The 480 V coil of a control transformer passes through two windows of an earthed iron core. Each window needs a barrier between this coil and the outer leg that also guards the edges of the bobbin and passes a 2 kV test.

Measure x from the coil's upright axis and height from the underside of the bobbin's bottom flange.
- The taped coil reaches x 24.55 mm. Flange and divider end at 24.8, and the leg starts at 25.4.
- The iron floor lies 0.2 mm below the flange.
- A groove in the divider, open outward, spans heights 18.35 to 19.35 and reaches in to x 18.75.
- The core is 28.5 mm deep. Cover ledges under the flange start 23.75 mm from mid-depth.

The barrier goes on from the side before the coil enters the core. Varnish is then baked at 105 °C. The coil runs at about 115 °C, and 155 °C in an overload. We need 100,000 a year.

Only 0.6 mm separates bobbin and leg, and 0.2 mm lies under the flange, so the barrier has to be thin sheet. Aramid paper of 0.18 mm fits both gaps and bears the 155 °C of an overload. It is cut on a steel-rule die and folded twice into a channel.

The upright stands 0.1 mm off the flange and 0.32 mm off the leg. A flat sheet there would leave a short path round the bobbin's edges, so both ends turn inward. The foot lies 8.1 mm deep under the flange, and a surface path must run that far before it meets iron. The top reaches 5.1 mm into the divider's groove and stops 0.95 mm short of its root. A path there has to go in and come out again, about 10 mm. The two folds also hook the paper onto the bobbin while the coil is lowered.

At 46 mm long it overhangs the core by 8.75 mm at each end and stays 0.75 mm clear of the cover ledges.

CAD program (CadQuery, mm):

```python
"""Liner. Paper channel round the primary in a window: its foot lies under the flange, its top in the divider's groove."""

import cadquery as cq

LINER_T, LINER_L, LINER_X, LINER_PATH = 0.18, 46, 16.7, [8, (90, 0.2), 18.05, (90, 0.2), 5]

foot, (_, r_in), wall, _, top = LINER_PATH
r_out = r_in + LINER_T

liner = (
    cq.Workplane("XZ", origin=(LINER_X, 0, -LINER_T))
    # outer side, from the foot up to the top
    .hLine(foot)
    .tangentArcPoint((r_out, r_out))
    .vLine(wall)
    .tangentArcPoint((-r_out, r_out))
    .hLine(-top)
    # inner side, back down to the foot
    .vLine(-LINER_T)
    .hLine(top)
    .tangentArcPoint((r_in, -r_in))
    .vLine(-wall)
    .tangentArcPoint((-r_in, -r_in))
    .hLine(-foot)
    .close()
    .extrude(LINER_L / 2, both=True)
)

result = liner
```
